One of two front legs of a vertical-landing drone bolts under a flat seat 151 mm above the floor, which reaches 34 mm out from the aircraft's middle plane and 17 mm fore and aft of the screw line. Two M4 screws stand on that line, 7 and 21 mm out, and the leg must stay on its own side of the middle plane; its foot should touch the ground at least 150 mm out and 20 to 40 mm ahead of the screws. A hard landing pushes up on the foot with 240 N, after which the leg must spring back, and 150 are needed each year for outdoor use.

A springy strip does the whole job in one piece. It is laser-cut from 5 mm 7075-T6 and rolled, which needs no mould.

The foot ends 164 mm out, 143 mm beyond the outer screw, so 240 N gives at most 34.2 N·m there. The strip is 32 mm wide with a 4.5 mm hole: its section modulus is 27.5 × 5² / 6 = 115 mm³ and the stress 299 MPa. The alloy yields at roughly 460 MPa. A 4 mm strip could reach 467 MPa and might stay bent.

The moment falls toward the foot, so the width tapers to 14 mm. The blank also sweeps 29 mm forward, which adds about 30 MPa of shear from twist.

A 33 mm flat lies against the seat. Then come bends of 70 and 300 mm radius at mid-thickness. The tighter one stretches the surface by 2.5 / 70 = 3.6%, which the alloy can take cold.

The model, in build123d:

```python
"""Left leg."""

import math
from functools import cache
from build123d import *

LEG_TOP = 151
LEG_THICK = 5
LEG_SWEEP = 29
LEG_WIDTH = (32, 14)
LEG_RUN = ((33, 0), (70, 44), (6, 0), (300, 27.5), (3.5, 0))  # along the middle of the strip: (length, 0) or (radius, angle)
LEG_SCREWS_Y = (7, 21)
LEG_HOLE = 4.5
ADD = Mode.ADD
CUT = Mode.SUBTRACT
HERE = Location()


def rod(d, z0, z1, mode=ADD, at=HERE, spots=((0, 0),)):
    """A boss or a hole along z at each spot."""
    add([at * Solid.make_cylinder(d / 2, z1 - z0, Plane((x, y, z0))) for x, y in spots], mode=mode)


def leg_stations():
    """For each run of the leg, its stations: length along the strip, y, z and slope."""
    runs, (s, y, z, a) = [], (0, 0.5, LEG_TOP - LEG_THICK / 2, 0)
    for size, angle in LEG_RUN:
        turns = [a + math.radians(angle) * k / 6 for k in range(7)]
        runs.append([(s + size * (b - a), y + size * (math.sin(b) - math.sin(a)), z + size * (math.cos(b) - math.cos(a)), b) for b in turns] if angle
                    else [(s, y, z, a), (s + size, y + size * math.cos(a), z - size * math.sin(a), a)])
        s, y, z, a = runs[-1][-1]
    return runs


def leg_edges(s):
    """Front and rear edge at s along the strip: it tapers and sweeps forward from the end of its flat."""
    share = max(s - LEG_RUN[0][0], 0) / (leg_stations()[-1][-1][0] - LEG_RUN[0][0])
    width = LEG_WIDTH[0] + (LEG_WIDTH[1] - LEG_WIDTH[0]) * share
    return -LEG_SWEEP * share - width / 2, -LEG_SWEEP * share + width / 2


@cache
def make_right_leg():
    def cross_section(s, y, z, a):
        (x0, x1), dy, dz = leg_edges(s), LEG_THICK / 2 * math.sin(a), LEG_THICK / 2 * math.cos(a)
        return Face(Wire.make_polygon([(x0, y - dy, z - dz), (x1, y - dy, z - dz), (x1, y + dy, z + dz), (x0, y + dy, z + dz)]))

    with BuildPart() as leg:
        for run in leg_stations():
            loft([cross_section(*station) for station in run])
        rod(LEG_HOLE, LEG_TOP - 10, LEG_TOP + 1, CUT, spots=[(0, y) for y in LEG_SCREWS_Y])
    return leg.part


right = make_right_leg()

with BuildPart() as left:
    add(right)
    mirror(about=Plane.XZ, mode=Mode.REPLACE)

result = left.part
```
